Hold a micro servo upright on a quadcopter's frame plate, so that it can tilt the camera in front of it. In mm, x is left of the centre line, y aft of the aircraft's centre, z up from the plate.

The servo's output turns about an axis along x at y -167, z 26.5. Its case is 22.8 high and 12.2 wide, centred at z 21.2. Its ears bear toward -x on a face at x 6.5, with holes for 2.2 mm screws at z 7.3 and 35.1. The case reaches back to x -9.4. Its lead, already fitted with a plug, comes out of the case's upper end at x -7.4.

Two 2.2 mm screws rise through the plate at (2.75, -174) and (2.75, -155.5). The deck's underside is at z 36 from y -160 aft, and a circuit board starts at y -148.5. A stalled servo pulls with 31 N along y at about x 21, z 33. Quantity: 6,000 a year.

The stall pull tries to tip the mount: 31 x 33 = 1,020 N mm, which the two plate screws, 18.5 mm apart, hold with about 55 N. A wall standing along y over both screws resists that directly, so the mount is a single upright wall 7.5 mm thick, moulded in PA6-GF30. The pull runs 18 mm to the left of the screws, so it also twists the mount: 31 x 18 = 558 N mm, or about 30 N across each screw.

Its window is 23.3 mm high and open to the front. The servo slides in from there with its lead and plug attached, which a closed window would not allow. The ears screw to the sill and to the arm above the window.

The back slopes down from the top, to pass under the front edge of the deck. It clears that edge by 0.57 mm. A slope 0.5 mm further out would clear it by only 0.07 mm, which the tolerances of moulding and deck use up, so the two could touch. Pockets from the side away from the ears leave a 2 mm face and 1.6 mm ribs, about 1.4 under the slope, with solid columns at the screws. The pilot holes are 1.8 mm, and those in the sole are 7.5 mm deep. The mould parts at the ears' face, and a slide forms the sole and its holes.

The part in build123d (millimetres):

```python
"""Servo mount. A ribbed wall that stands on z = 0; its window is open to the front, so the servo slides in with its lead."""

from build123d import *

BRACE_T = 6
PILOT = 1.8  # for 2.2 tapping screws
WALL = 2
THIN_WALL = 1.6
ROOT_R = 0.8
DRAFT = 1
PLAY = 0.5  # across a moulded seat or window
LEG_L = 27
FOOT_H = 9
BRACE_Z = FOOT_H + LEG_L
ARM_Z = BRACE_Z + BRACE_T
SCREW_BOSS_D = 4.4
SERVO_X, SERVO_Y, SERVO_Z = 6.5, -167, 68.5
MOUNT_T, MOUNT_SCREW_YS, MOUNT_PILOT_L = 7.5, (-174, -155.5), 7.5
SERVO_L = 22.8
SERVO_W = 12.2
SERVO_AXIS = 6.1
SERVO_EARS = 32.3
SERVO_PITCH = 27.8
SERVO_MID = SERVO_AXIS - SERVO_L / 2


def outline(corners):
    """A face through corners (x, y, radius)."""
    with BuildSketch() as sketch:
        with BuildLine():
            Polyline(*[c[:2] for c in corners], close=True)
        make_face()
        for x, y, radius in corners:
            if radius:
                fillet(sketch.vertices().sort_by_distance((x, y, 0))[0], radius)
    return sketch.sketch


MOUNT_SCREWS = [(SERVO_X - MOUNT_T / 2, y) for y in MOUNT_SCREW_YS]
SERVO_HOLES = [SERVO_MID - SERVO_PITCH / 2, SERVO_MID + SERVO_PITCH / 2]


def at(points, z, below=False):
    return [Pos(x, y, z) * Rot(180 * below, 0, 0) for x, y in points]


mid, back = SERVO_Z + SERVO_MID - ARM_Z, SERVO_Y + (SERVO_W + PLAY) / 2
front, rear, top = MOUNT_SCREW_YS[0] - SCREW_BOSS_D / 2, MOUNT_SCREW_YS[1] + SCREW_BOSS_D / 2, mid + SERVO_EARS / 2
sill, lintel, nose = mid - (SERVO_L + PLAY) / 2, mid + (SERVO_L + PLAY) / 2, SERVO_Y - SCREW_BOSS_D / 2
# The sloping back clears the deck's front edge by 0.57 mm
wall = outline([(front, -1, 0), (rear, -1, 0), (rear, sill, 0), (back + 6, top - 6.7, 2), (back - 1.8, top, 2), (nose, top, 1), (nose, lintel, 0), (back, lintel, 0.5),
                (back, sill, 0.5), (front, sill, 1)])
ear = SERVO_Y + SCREW_BOSS_D / 2
low, high, left, right = THIN_WALL, sill - THIN_WALL, front + SCREW_BOSS_D, rear - SCREW_BOSS_D
corings = [outline([(y, z, ROOT_R) for y, z in corners]) for corners in (
    [(left, low), (right, low), (right, high), (ear, high), (ear, sill - SCREW_BOSS_D), (left, sill - SCREW_BOSS_D)],
    [(back + THIN_WALL, sill), (rear - THIN_WALL, sill), (back + 6 - THIN_WALL, top - 7.2), (back + THIN_WALL, top - 4.9)])]
with BuildPart() as mount:
    with BuildSketch(Plane.YZ.offset(SERVO_X)):
        add(wall)
    extrude(amount=-MOUNT_T, taper=DRAFT)
    split(bisect_by=Plane.XY)
    with BuildSketch(Plane.YZ.offset(SERVO_X - MOUNT_T)):
        add(corings)
    extrude(amount=MOUNT_T - WALL, taper=DRAFT, mode=Mode.SUBTRACT)
    with Locations(*[Plane.YZ.offset(SERVO_X) * Pos(SERVO_Y, SERVO_Z + h - ARM_Z) for h in SERVO_HOLES]):
        Hole(PILOT / 2, MOUNT_T)
    with Locations(*at(MOUNT_SCREWS, 0, True)):
        Hole(PILOT / 2, MOUNT_PILOT_L)

result = mount.part
```
